- Lower half of a drone's slide-in battery case. Owners must not be able to open the finished pack.
- Datum: the aircraft's centre plane (x), y toward the tail, z above the ground.
- Lid: meets the tray at z = 22.3. Tail cap: meets it at y = 38.3.
- Tunnel: half width 16.7 mm at the lid's seam. Two sloping rails carry the pack by its lower long edges, rounded to 2.5 mm, with the underside at z = 13.3. Foam presses it down with 8 N.
- Contents: two cells of 29 x 61 x 7.5 mm, stacked, from y = -27.5; behind them an upright circuit board with its front face at y = 36.2.
- The cap's latch tongue runs below the tray; at y = 18 its top is at z = 10.15. A finger lifts it near y = 20; the lift must be limited at y = 18 to 1.5 mm.
- Drops from the hand.
- 100,000 a year.

The case guards soft cells, so it needs a tough plastic that also welds well: PC-ABS, injection moulded. Walls are 1 mm. The tray is 32.6 mm wide, which leaves 0.4 mm to the tunnel on each side, and 9 mm deep, so the lower cell lies below the rim. Its front end does not yet lie flat: the floor is level only from y = -27.16, and at y = -27.5 the bevel inside the front edge stands 0.3 mm above it, under the cell. Before the tray is made, the cells' place must move 0.5 mm toward the tail, to start at y = -27; that leaves 2.2 mm to the circuit board for their tabs.

Ridges of 0.4 x 0.3 mm run along the rim. They melt under ultrasound and join the lid for good. Three ribs on each side keep the cells centred, with 0.1 mm to spare at the rim. They stand 1 mm above the rim and so locate the lid while it is welded.

Two ribs near the tail back the circuit board. Under the floor, a cross rib ends at z = 11.65. The latch meets it after 1.5 mm, before a strong thumb can overbend it. A lip at the tail closes the gap above the latch's root.

The part in build123d (millimetres):

```python
"""Battery tray."""

import math
from build123d import *

WALL = 1.0
DRAFT = 1.0
PLAY = 0.2  # between mouldings that slide
SHUT_OFF = 3  # the mouth of the lid's hood leans so, for a mould's halves to shut on each other; the tray has no such face


def lean(height, draft=DRAFT):
    return abs(height) * math.tan(math.radians(draft))


def inward(corners):
    """For each corner of an anticlockwise outline, the shift that moves both its sides in by 1."""
    shifts = []
    for before, here, after in zip(corners[-1:] + corners[:-1], corners, corners[1:] + corners[:1]):
        a, b = (Vector(q[1] - p[1], p[0] - q[0]).normalized() * -1 for p, q in ((before, here), (here, after)))
        shifts.append((a + b) / (1 + a.dot(b)))
    return shifts


def outline(corners, r=0):
    """A face through anticlockwise corners (x, y) or (x, y, radius)."""
    edges, ends = [], []
    for before, here, after in zip(corners[-1:] + corners[:-1], corners, corners[1:] + corners[:1]):
        p, radius = Vector(here[:2]), here[2] if len(here) > 2 else r
        a, b = (Vector(before[:2]) - p).normalized(), (Vector(after[:2]) - p).normalized()
        half = math.radians(a.get_angle(b)) / 2
        ends.append((p + a * radius / math.tan(half), p + b * radius / math.tan(half)))
        if radius:
            edges.append(Edge.make_three_point_arc(ends[-1][0], p + (a + b).normalized() * radius * (1 / math.sin(half) - 1), ends[-1][1]))
        edges.append(None)
    lines = iter(Edge.make_line(a[1], b[0]) for a, b in zip(ends, ends[1:] + ends[:1]))
    return Face(Wire([e or next(lines) for e in edges]))


def shrunk(corners, by):
    return [(p[0] + s.X * by, p[1] + s.Y * by, *p[2:]) for p, s in zip(corners, inward(corners))]


def prism(corners, z0, z1, r=0, draft=DRAFT, on=Plane.XY):
    """An outline at z0, drawn to z1 and narrowing on the way."""
    if not draft:
        return Solid.extrude(on.offset(z0) * outline(corners, r), on.z_dir * (z1 - z0))
    far = shrunk(corners, math.copysign(lean(z1 - z0, abs(draft)), draft))
    return Solid.make_loft([(on.offset(z) * outline(c, r)).outer_wire() for c, z in ((corners, z0), (far, z1))], ruled=True)


def symmetric(corners):
    """A whole outline from its left corners, listed upward."""
    return list(corners) + [(-p[0], *p[1:]) for p in corners[::-1]]


def oblong(x0, x1, y0, y1):
    (x0, x1), (y0, y1) = sorted((x0, x1)), sorted((y0, y1))
    return [(x0, y0), (x1, y0), (x1, y1), (x0, y1)]


def slab(x0, x1, y0, y1, z0, z1, r=0, draft=DRAFT, on=Plane.XY):
    return prism(oblong(x0, x1, y0, y1), z0, z1, r, draft, on)


def box(x0, x1, y0, y1, z0, z1):
    return slab(x0, x1, y0, y1, z0, z1, draft=0)


def pair(*solids):
    return [*solids, *(s.mirror(Plane.YZ) for s in solids)]


FRONT = Plane.XZ  # outlines in x and z; its depth runs toward the nose, so depth = -y
SIDE = Plane.YZ  # outlines in y and z; its depth is x
PACK_W, PACK_Y, PACK_Z, PACK_SPLIT, PACK_R = 16.3, (-29, 38.3), (13.3, 31.9), 22.3, 2.5
PACK_GUIDES = (-24, 3, 30)  # y
CELL = (29, 61, 7.5)
DIRECTOR = (0.4, 0.3)  # width and height of the ridges that melt in the ultrasonic welds
PACK_BOARD_Y = 36.2
PACK_BOARD = [(14.6, 14.5, 1.5), (14.6, 30.7, 1.5), (8.6, 30.7, 0.6), (8.6, 36.7, 1)]
CONTACT_W = 14
CONTACT_L = 6
HOOD_Y, HOOD_TOP, SILL_TOP = PACK_BOARD_Y - CONTACT_L - 0.1, 37.8, 32.6  # the lid's hood over socket and board
LATCH_Z = (8.35, 10.35)
LATCH_STOP = (18, 11.65)  # y and z of the rib that ends its lift
GRIP_W = 3.5


def pack_half(far, depth=0.0, past=0.0):
    """The half of the pack's case between its split and the height far, open at the tail."""
    way = math.copysign(1, far - PACK_SPLIT)
    w, near, far = PACK_W - depth, PACK_SPLIT - way * past, far - way * depth
    section = [(-w, near, 0), (w, near, 0), (w - lean(far - near), far, PACK_R - depth), (lean(far - near) - w, far, PACK_R - depth)]
    end = PACK_Y[1] + (20 if depth else 0)
    length = [(PACK_Y[0] + depth, near), (end, near), (end - lean(far - near + way, 0.6), far + way), (PACK_Y[0] + 2.5 + depth / 2, far + way), (PACK_Y[0] + depth + lean(far - near), far - way * (1.2 - depth * 0.6))]
    return prism(section, 40, -70, draft=0, on=FRONT) & prism(length, -20, 20, draft=0, on=SIDE)


def pack_guide(y):
    """A rib of the tray beside the cells, which goes on inside the lid and locates it for welding."""
    x, wall = CELL[0] / 2 + 0.1, PACK_W - WALL - 0.05
    rib = slab(x, PACK_W, y - 1.5, y + 1.5, PACK_SPLIT, PACK_Z[0], draft=-0.5) & pack_half(PACK_Z[0], WALL / 2)
    return [rib, slab(x, wall, y - 1.5, y + 1.5, PACK_SPLIT, PACK_SPLIT + WALL, draft=2)]


def hood(depth=0.0):
    """Closes the pack round its socket and round the board's tab, which bears on its shoulders."""
    low, top = PACK_Z[1] - (1.5 if depth else 0.5), HOOD_TOP - depth
    narrow, wide = CONTACT_W / 2 + PLAY + WALL - depth, PACK_BOARD[-1][0] + PLAY + WALL - depth
    shoulders = prism(symmetric([(wide + lean(top - low, 10), low), (wide, top)]), 0, -50, draft=0, on=FRONT)
    behind_mouth = box(-20, 20, HOOD_Y, 50, 0, 50).rotate(Axis((0, HOOD_Y, SILL_TOP), (1, 0, 0)), -SHUT_OFF)
    return [slab(-narrow, narrow, HOOD_Y, PACK_BOARD_Y + 0.5, low, top, draft=0.5) & behind_mouth, shoulders & slab(-20, 20, PACK_BOARD_Y - 0.05 - WALL + depth, PACK_Y[1] - 0.1 + 20 * depth, low, top + 1, draft=0.5)]


def director(start, end, way):
    """An energy director from one point to another, standing out along way."""
    (w, h), run = DIRECTOR, Vector(end) - Vector(start)
    plane = Plane(start, x_dir=Vector(way).cross(run).normalized(), z_dir=run)
    return Solid.extrude(plane * outline(symmetric([(w / 2, -0.1), (w / 2, 0), (0.03, h)])), run)


far = PACK_Z[0]

with BuildPart() as part:
    add(pack_half(far))
    add(pack_half(far, WALL, 0.5), mode=Mode.SUBTRACT)
    way = math.copysign(1, far - PACK_SPLIT)
    if way > 0:
        add(hood())
        mouth = slab(-CONTACT_W / 2 - PLAY + 0.02, CONTACT_W / 2 + PLAY - 0.02, HOOD_Y - 1, HOOD_Y + 1, SILL_TOP, HOOD_TOP - WALL, draft=0.5)
        add([mouth, *hood(WALL)], mode=Mode.SUBTRACT)
        add(slab(-CONTACT_W / 2 - WALL, CONTACT_W / 2 + WALL, HOOD_Y - 0.9, HOOD_Y + 0.03, PACK_Z[1] - 0.5, SILL_TOP, draft=0.5))
    else:
        add(pair(*(s for y in PACK_GUIDES for s in pack_guide(y))))
        x, y, z = PACK_W - WALL / 2, PACK_Y[0] + WALL / 2, PACK_SPLIT
        add([*pair(director((x, y + 0.3, z), (x, PACK_Y[1] - WALL, z), (0, 0, 1))), director((0.3 - x, y, z), (x - 0.3, y, z), (0, 0, 1))])
        # the latch's stop, and the lip that closes the cap from ahead
        add(slab(-GRIP_W, GRIP_W, LATCH_STOP[0] - 0.5, LATCH_STOP[0] + 0.5, PACK_Z[0] + 0.3, LATCH_STOP[1]))
        add(slab(-8.8, 8.8, PACK_Y[1] - 1.15, PACK_Y[1] - 0.1, PACK_Z[0] + 0.3, LATCH_Z[1] + PLAY, draft=0.5))
    # ribs on which the pack's board rests
    add(pair(slab(13.4, PACK_W, PACK_BOARD_Y - 1, PACK_BOARD_Y - 0.05, PACK_SPLIT + way * 3, far, draft=-0.5) & pack_half(far, WALL / 2)))

result = part.part
```
